This piece ties a drum trolley's frame together and is the floor under the rear of a 60 kg drum, in damp, oily workshops; 3,000 are needed a year. Measured from the middle of the cross bar's top front edge, which is level with the drum's base, it is joined for good to the bar (336 mm wide, 10 mm thick), to a 22 mm wide guide running back with its top 2 mm lower, to two upright axle lugs behind the bar's ends (10 mm thick, outer faces 164 mm out, tops also 2 mm lower), and to a 32 mm square upright socket centred 123 mm back, from 13 mm below to 39 mm above, which brings in 126 N m from a rearward pull on the handle. On each side an M6 carriage bolt with a 6 mm square neck must slide 20 mm in a straight line, from 134 mm out and 27 mm back to 115 mm out and 20 mm back, and the tyres' inner faces stand 182 mm out.

The floor has to fill the 2 mm between guide and drum level, so it is 2 mm S235 sheet. Lying flat, such sheet is no use against the handle's 126 N m: a strip 37 mm wide has a section modulus of 25 mm³, but stood on edge it has 456 mm³. The floor therefore tapers from the cross bar to the socket, and both slanting edges are folded up into walls 37 mm high that run to the socket's sides and are welded there.

At 3,000 a year, laser and press brake do this without a press tool. The bends have an inside radius of 2 mm, equal to the thickness. The floor stops 4 mm short of the socket's front.

Each bolt gets a 6.5 mm slot, 30 mm long overall, at 20° to the cross bar. The neck can't turn in it, and the rounded ends stop it after 20 mm. Each wall also has a 9 mm hole toward the socket. The deck is zinc plated after welding.

CAD program (CadQuery, mm):

```python
"""Deck. The origin is at the floor's underside, 2 mm below the brief's datum; y runs back and z up."""

from math import cos, radians, sin, sqrt
import cadquery as cq

DECK_W = 336
CORNER_R = 5
SHEET, BAR_T, WELD_GAP = 2, 10, 0.1  # the sheet is bent at a radius of its thickness
WALL_H, WALL_ANGLE = 37, 38
WALL_FOOT = cq.Vector(164, 15)  # outer end of the line where the floor turns up
WALL_WAY = cq.Vector(-cos(radians(WALL_ANGLE)), sin(radians(WALL_ANGLE)))
WALL_OUT = cq.Vector(WALL_WAY.y, -WALL_WAY.x)
WALL_TOE = 1.8  # the wall runs on past its bend to meet the socket
WALL_HOLE_D, WALL_HOLE_AT, WALL_HOLE_Z = 9, 154, 20
SOCKET_GAP = 4  # between floor and socket
BOLT_D = 6
STOP_AT, STOP_ANGLE, STOP_RANGE, STOP_SLOT = cq.Vector(132, 26.5), 20, [-2, 18], 6.5
STOP_WAY = cq.Vector(-cos(radians(STOP_ANGLE)), -sin(radians(STOP_ANGLE)))
HANDLE_Y = 123
SOCKET = 32
WALL_L = (SOCKET / 2 + WELD_GAP - WALL_FOOT.x) / WALL_WAY.x  # the bends end at the socket


def fold(plane, thick, length):
    """A square bend in sheet that starts at the plane's origin and turns up."""
    mid = sin(radians(45))
    return (
        cq.Workplane(plane)
        .threePointArc((2 * thick * mid, 2 * thick * (1 - mid)), (2 * thick, 2 * thick))
        .lineTo(thick, 2 * thick)
        .threePointArc((thick * mid, thick * (2 - mid)), (0, thick))
        .close()
        .extrude(length)
    )


def deck_floor():
    """The right half of the deck's floor, up to the wall's bend."""
    apex = WALL_FOOT + WALL_WAY * WALL_L
    notch_y = HANDLE_Y - SOCKET / 2 - SOCKET_GAP
    neck = BOLT_D - sqrt(STOP_SLOT**2 - BOLT_D**2)  # what the bolt's square neck adds to a round-ended slot
    stop = STOP_AT + STOP_WAY * (sum(STOP_RANGE) / 2)
    slot = (
        cq.Workplane("XY")
        .center(stop.x, stop.y)
        .slot2D(STOP_RANGE[1] - STOP_RANGE[0] + neck + STOP_SLOT, STOP_SLOT, STOP_ANGLE)
        .extrude(SHEET)
    )
    return (
        cq.Workplane("XY")
        .polyline([
            (0, BAR_T),
            (DECK_W / 2, BAR_T),
            (WALL_FOOT.x, WALL_FOOT.y),
            (apex.x, apex.y),
            (apex.x, notch_y),
            (0, notch_y),
        ])
        .close()
        .extrude(SHEET)
        .cut(slot)
    )


def wall(plane):
    """The flat of a slanting wall above its bend; x runs toward the socket, y is the height."""
    low, end = 2 * SHEET, WALL_L + WALL_TOE
    return (
        cq.Workplane(plane)
        .moveTo(0, low)
        .lineTo(WALL_L, low)
        .lineTo(end, low + WALL_TOE)
        .lineTo(end, WALL_H)
        .lineTo(CORNER_R, WALL_H)
        .tangentArcPoint((0, WALL_H - CORNER_R), relative=False)
        .close()
        .moveTo(WALL_HOLE_AT, WALL_HOLE_Z)
        .circle(WALL_HOLE_D / 2)
        .extrude(SHEET)
    )


deck = (
    deck_floor()
    .union(fold(cq.Plane(WALL_FOOT, WALL_OUT, WALL_WAY * -1), SHEET, -WALL_L))
    .union(wall(cq.Plane(WALL_FOOT + WALL_OUT * SHEET, WALL_WAY, WALL_OUT)))
)

result = deck.mirror("YZ", union=True).clean()
```
